This bracket joins a folding arm to a quadcopter's frame; 4,000 a year, outdoors, −20 to +40 °C. Origin: where the arm's axis leaves the bracket; x outward, z up, in mm.

- Frame plates: lower at z = −12, upper at z = 14; they end at x = −31.5 and −25. M4 bolts at x = −67 and −39, y = ±15.5.
- Hinge: level, across the arm, at x = −9, z = −19.5, on an 8 mm bush with an M5 screw. The arm's lug is 19.6 wide, with a 1.5 friction washer each side, squeezed to 1.2. It swings 93° down and must stop there.
- In flight the arm rises 3° and its 32 mm round end butts on the bracket. The rotor lifts 80 N, 364 along the arm.
- A hand-turned collar locks the arm. Its inner cone, 41 narrowing to 37 across, reaches from x = 3 to 20 round the arm.
- Three leads, up to 3.4 thick, run along the axis. A rubber bung, from x = −28.8 to −23.8, grips them and closes the channel.
- Hull opening: 42.5 wide, from z = −27.8 to a lid seal at 18.5. Foam needs about 1.3 all round.

Thrust makes 80 N × 374 mm = 30 N·m about the hinge. The arm's end butts about 33 mm above it, so hinge and butting face each carry 0.9 kN.

At 4,000 a year a moulding in PA6-GF30 pays, and it forms fork, lead channel and locking tongue in one piece. The body is 40 mm wide, which leaves the foam its gap. The fork's cheeks are 9 mm thick and cored from outside to about 2.5 mm, with 2 mm ribs fanning out from the hinge.

A half-round tongue, 20 mm long, lies over the arm's end; the collar's cone wedges it down. Behind the hinge, two ribs meet the lug when the arm hangs at 93°.

The tail fills the 26 mm between the plates. Its four bosses are cored for 7 mm metal sleeves, so the bolts clamp metal and the nylon cannot creep. The channel is open below, so one core draws it.

The part in build123d (millimetres):

```python
"""Arm bracket."""

import functools
import math
from build123d import *

DIHEDRAL = 3
ROOT_R, ROOT_Z = 173, 418  # where the arm's axis leaves its bracket
M5_INSERT = 6
RIM_Z = 436.5
PLATE_T, LOWER_Z, UPPER_Z = 2, 404, 432
FRAME_BOLTS = [(r - ROOT_R, t) for r in (106, 134) for t in (-15.5, 15.5)]
FRAME_SLEEVE = (7, 4.2)
PIVOT_X, PIVOT_Z, FOLD = -9, -19.5, 93
BRACKET_W, BRACKET_BOTTOM, CHEEK_Y = 40, -26.5, 11
BRACKET_TAIL, BRACKET_FOOT, BRACKET_HEAD = -73, -31, -24.5  # inner end, and the steps for the two plates
TAIL_WAY, TAIL_Y, BAND_X, BAND_RISE = 9, 13.5, -19.5, 0.4  # half widths of the tail, and the band that the seal lies on
LUG_TOE = 6.8
STOP_BACK, STOP_Y, STOP_FLARE = -18.6, 7, 3  # the two ribs that stop the folded arm; their backs flare out to a deep root, whose ledge seats the bung
NECK_D, TONGUE_D, TONGUE_ROOT, TONGUE_EDGE = 32, 39.8, -9, -1  # the bracket's tongue and a keel under the arm's end are two halves of one cone, inside the collar
CONE_D, CONE_END_D, CONE_FROM, CONE_TO = 39.2, 37.2, 11, 20
BUNG_X = -28.8
BUNG_T = 5


def tan(degrees):
    return math.tan(math.radians(degrees))


def peg(x, y, z0, z1, d0, d1):
    """An upright boss or cored hole with draft."""
    (z0, d0), (z1, d1) = sorted([(z0, d0), (z1, d1)])
    plane = Plane((x, y, z0))
    return Solid.make_cylinder(d0 / 2, z1 - z0, plane) if d0 == d1 else Solid.make_cone(d0 / 2, d1 / 2, z1 - z0, plane)


def block(*rows, radius=0):
    """A drafted block through rows of (z, x0, x1, y0, y1)."""
    with BuildPart() as part:
        for z, x0, x1, y0, y1 in rows:
            with BuildSketch(Plane(((x0 + x1) / 2, (y0 + y1) / 2, z))):
                RectangleRounded(x1 - x0, y1 - y0, radius) if radius else Rectangle(x1 - x0, y1 - y0)
        loft(ruled=True)
    return part.part


def turned(*outline, axis=Axis.Z):
    """A solid of revolution from points (radius, place along the axis)."""
    with BuildPart() as part:
        with BuildSketch(Plane.XZ):
            Polygon(*(outline if axis == Axis.Z else [(s, r) for r, s in outline]), align=None)
        revolve(axis=axis)
    return part.part


def facing(y, z, x=0):
    """An upright sketch plane on the side y < 0 or y > 0, looking outward."""
    way = math.copysign(1, y)
    return Plane((x, y, z), x_dir=(-way, 0, 0), z_dir=(0, way, 0))


RAISED = Rot(0, -DIHEDRAL, 0)  # the arm's axes, seen from the bracket
BRACKET_TOP, TAIL_TOP, TAIL_BOTTOM = RIM_Z - ROOT_Z, UPPER_Z - ROOT_Z, LOWER_Z + PLATE_T - ROOT_Z
WAY_TOP, TAIL_WAIST = TAIL_TOP - 4, (TAIL_BOTTOM + TAIL_TOP) / 2  # roof of the leads' way, and where the sleeves are gripped


def cone_outline(less):
    """The outside of tongue and keel."""
    return [(r - less, x) for r, x in ((TONGUE_D / 2, -2), (TONGUE_D / 2, 0), (CONE_D / 2, CONE_FROM), (CONE_END_D / 2, CONE_TO))]


def cheek_pockets(side):
    """The cored fields of one cheek, between ribs that fan out from the pivot, and the pivot's hole."""
    with BuildSketch() as sketch:
        Polygon((-4, 14.5), (BAND_X + 0.2, 14.5), (BAND_X + 0.2, -12.5), (-26, -24.3), (-4, -24.3), align=None)  # up to the roof, so that no lump stands over the stop ribs
        with Locations((PIVOT_X, PIVOT_Z)):
            Circle(7.2, mode=Mode.SUBTRACT)
            for angle in (92, 128, 172):
                Rectangle(60, 2, rotation=angle, align=(Align.MIN, Align.CENTER), mode=Mode.SUBTRACT)
        with Locations((0, -1.5)):
            Rectangle(60, 2, mode=Mode.SUBTRACT)
        Polygon((-24.1, -13.5), (-29.3, -13.5), (-29.3, -23.5), align=None)
    with BuildSketch() as behind:  # leaves two flanges at the tail's root
        front, low, top = BRACKET_HEAD + 0.5, TAIL_BOTTOM + 3.5, TAIL_TOP - 3.5
        Polygon((front - 8.4, top), (front - 8.4, low), (front - 4.5, low), (front, low - 2.5), (front, top), align=None)
        fillet(behind.vertices(), 1.2)
    fields = [Plane.XZ.offset(-side * BRACKET_W / 2) * f for f in sketch.faces() if f.area > 12]
    with BuildPart() as part:
        for field in fields:
            extrude(field, 7 if field.center().Z > 0 else 6.3, dir=(0, -side, 0), taper=1)  # deeper above, where the channel's draft thickens the cheek
        extrude(Plane.XZ.offset(-side * (BRACKET_W / 2 + 1)) * behind.face(), 8, dir=(0, -side, 0), taper=1)
        with BuildSketch(facing(side * BRACKET_W / 2, PIVOT_Z, PIVOT_X)):
            Circle(M5_INSERT / 2 if side > 0 else 2.95)
        extrude(amount=-10, taper=0 if side > 0 else 2.3)
    return part.part


def fold_stops():
    """Two ribs behind the lug; their lower ends lie flat on its toe when the arm is folded."""
    face = lambda z: PIVOT_X - (LUG_TOE - STOP_Y * tan(0.6)) / math.cos(math.radians(FOLD - 90)) + (z - PIVOT_Z) * tan(FOLD - 90)
    low, knee, top = BRACKET_BOTTOM - 2, PIVOT_Z - 1.5, BRACKET_TOP
    with BuildPart() as rib:
        for z, x in ((low, face(low)), (knee, face(knee)), (top, face(knee) + (top - knee) * tan(0.6))):
            back, ledge = [at + (top - z) * tan(0.6) for at in (STOP_BACK, BUNG_X + BUNG_T)]
            y = STOP_Y - (z - BRACKET_BOTTOM) * tan(0.6)
            with BuildSketch(Plane.XY.offset(z)):
                Polygon((back, y), (x, y), (x, CHEEK_Y + 1), (ledge, CHEEK_Y + 1), (ledge, y + STOP_FLARE), align=None)
        loft(ruled=True)
    return [rib.part, rib.part.mirror(Plane.XZ)]


def bracket_channel():
    """The way for the leads, the bung's seat and the fork for the arm's lug, open below; two ribs under its roof back the tongue."""
    low = BRACKET_BOTTOM - 1
    wide = lambda z, half: half - (z - PIVOT_Z) * tan(0.6)
    def room(x0, x1, top, half):
        more = (top - low) * tan(0.6)
        return block((low, x0 - more, x1 + more, -wide(low, half), wide(low, half)), (top, x0, x1, -wide(top, half), wide(top, half)))
    with BuildPart() as part:
        add([room(BRACKET_TAIL - 2, BUNG_X + 2, WAY_TOP, TAIL_WAY), room(BUNG_X + 0.2, -4.5, WAY_TOP, CHEEK_Y), room(-6, 3, 0, CHEEK_Y)])
        add([block((WAY_TOP - 1, BRACKET_HEAD + 1.6, -5, y - 2.7, y + 2.7), (BRACKET_TOP - 3.5, BRACKET_HEAD + 1.7, -5.1, y - 2.6, y + 2.6)) for y in (-7.7, 0, 7.7)])
        with BuildSketch(Plane.YZ.offset(-5)):
            Circle(wide(0, CHEEK_Y) - 0.05)
            split(bisect_by=Plane.XZ.offset(-WAY_TOP + 1), keep=Keep.TOP)
        extrude(amount=8)
        add(fold_stops(), mode=Mode.SUBTRACT)
    return part.part


def bracket_tongue():
    """A half shell over the arm's end, deepest at its root; in the arm's axes."""
    r = NECK_D / 2 + 0.2
    with BuildPart() as part:
        add(turned((r, -2), *cone_outline(0), (r, CONE_TO), axis=Axis.X))
        add(block((TONGUE_ROOT - 1, -5, 25, -r - 0.2, r + 0.2), (0, -5, 25, -r - 0.02, r + 0.02)), mode=Mode.SUBTRACT)
        with BuildSketch(Plane.XZ):
            Polygon((-2, TONGUE_ROOT), (CONE_TO, TONGUE_EDGE), (CONE_TO, 25), (-2, 25), align=None)
        extrude(amount=25, both=True, mode=Mode.INTERSECT)
    return part.part


def sleeve_seats(points, d, z, waist):
    """Holes for metal sleeves are cored from both ends, and grip at their waist; these are the halves that open at z."""
    return [peg(*p, z, waist, d - 0.08 + 2 * abs(z - waist) * tan(0.55), d - 0.08) for p in points]


@functools.cache
def make_arm_bracket():
    half, face = BRACKET_W / 2, (BRACKET_TOP - BRACKET_BOTTOM) * tan(0.6)
    tail = block((TAIL_BOTTOM, BRACKET_TAIL, BRACKET_HEAD + 1, -TAIL_Y - 0.2, TAIL_Y + 0.2), (TAIL_TOP, BRACKET_TAIL + 0.3, BRACKET_HEAD + 1, -TAIL_Y + 0.2, TAIL_Y - 0.2))
    root = block((TAIL_BOTTOM, FRAME_BOLTS[2][0], BRACKET_HEAD + 1, -half + 3, half - 3), (TAIL_TOP, FRAME_BOLTS[2][0] + 0.3, BRACKET_HEAD + 1, -half + 3.4, half - 3.4))
    band = block((TAIL_BOTTOM, BRACKET_HEAD - 0.3, BAND_X, -half, half), (BRACKET_TOP, BRACKET_HEAD + 0.1, BAND_X - 0.4, -half - BAND_RISE, half + BAND_RISE))
    with BuildPart() as part:
        with BuildSketch(Plane.XZ) as side:
            Polygon((0, BRACKET_TOP), (BRACKET_HEAD + 0.1, BRACKET_TOP), (BRACKET_HEAD - 0.3, TAIL_BOTTOM), (BRACKET_FOOT, TAIL_BOTTOM), (BRACKET_FOOT + 0.2, BRACKET_BOTTOM), (-face, BRACKET_BOTTOM), align=None)
            fillet(side.vertices().sort_by_distance((0, BRACKET_BOTTOM, 0))[0], 7)
        extrude(amount=half, both=True)
        fillet(part.edges().filter_by(Axis.X).group_by(Axis.Z)[-1], 6)
        add([tail, root, band, RAISED * bracket_tongue()])
        add([peg(*p, TAIL_BOTTOM, TAIL_TOP, 11, 10.4) for p in FRAME_BOLTS])
        add(bracket_channel(), mode=Mode.SUBTRACT)
        add([cheek_pockets(-1), cheek_pockets(1)], mode=Mode.SUBTRACT)
        add([seat for z in (TAIL_BOTTOM, TAIL_TOP) for seat in sleeve_seats(FRAME_BOLTS, FRAME_SLEEVE[0], z, TAIL_WAIST)], mode=Mode.SUBTRACT)
    return part.part


result = make_arm_bracket()
```
